This part joins the top plate of a manipulator's base to its foot plate. The arm's upright yaw hinge is the datum, with x ahead and y to the left. The plates' inner faces are 45 mm above and below it, and the top plate's edge runs along y = −56 from x = −385 to −130.

The yaw cylinder works between the plates, and its barrel comes to y = 5. The turning part of the arm sweeps a radius of 115 mm. M12 screw heads, 18 mm across, stand on the foot at (−235, −75) and (−175, −75).

With a full load the hinge pushes the top plate with 18 kN, up to 60° either side of ahead, and the cylinder adds a twist of up to 1.7 kN m. It works in seawater. Two arms, so two a year.

The hinge lies well ahead of any place where a web can stand, so a sideways push twists it. With its middle at (−260, −36), the twist is at most 18 kN × (sin 60° × 0.26 m + cos 60° × 0.036 m) + 1.7 = 6.1 kN m. That settles the thickness. A web 250 mm long and 20 mm thick would see about 190 MPa in shear, more than titanium grade 2 bears. At 40 mm it is about 50 MPa, holes not counted.

So it is a block of 250 × 90 mm, cut from 40 mm plate and painted. It lies flush with the top plate's edge, from y = −56 to −16. That leaves 21 mm to the cylinder and 10 mm to the screw heads, and its front end clears the turning arm. Two 40 mm holes pass through it, 120 mm apart. Its long edges are welded to both plates.

The model, in CadQuery:

```python
"""Base web, drawn lying flat: x is ahead, y is up and z runs to the right. Its origin is at (-260, -16, 0) from the yaw hinge."""

import cadquery as cq

PLATE_IN = 45
BASE_WEB = 40


result = (
    cq.Workplane("XY")
    .rect(250, 2 * PLATE_IN)
    .extrude(BASE_WEB)
    .faces(">Z")
    .workplane(origin=(0, 0, BASE_WEB))
    .pushPoints([(-60, 0), (60, 0)])
    .hole(40)
)
```
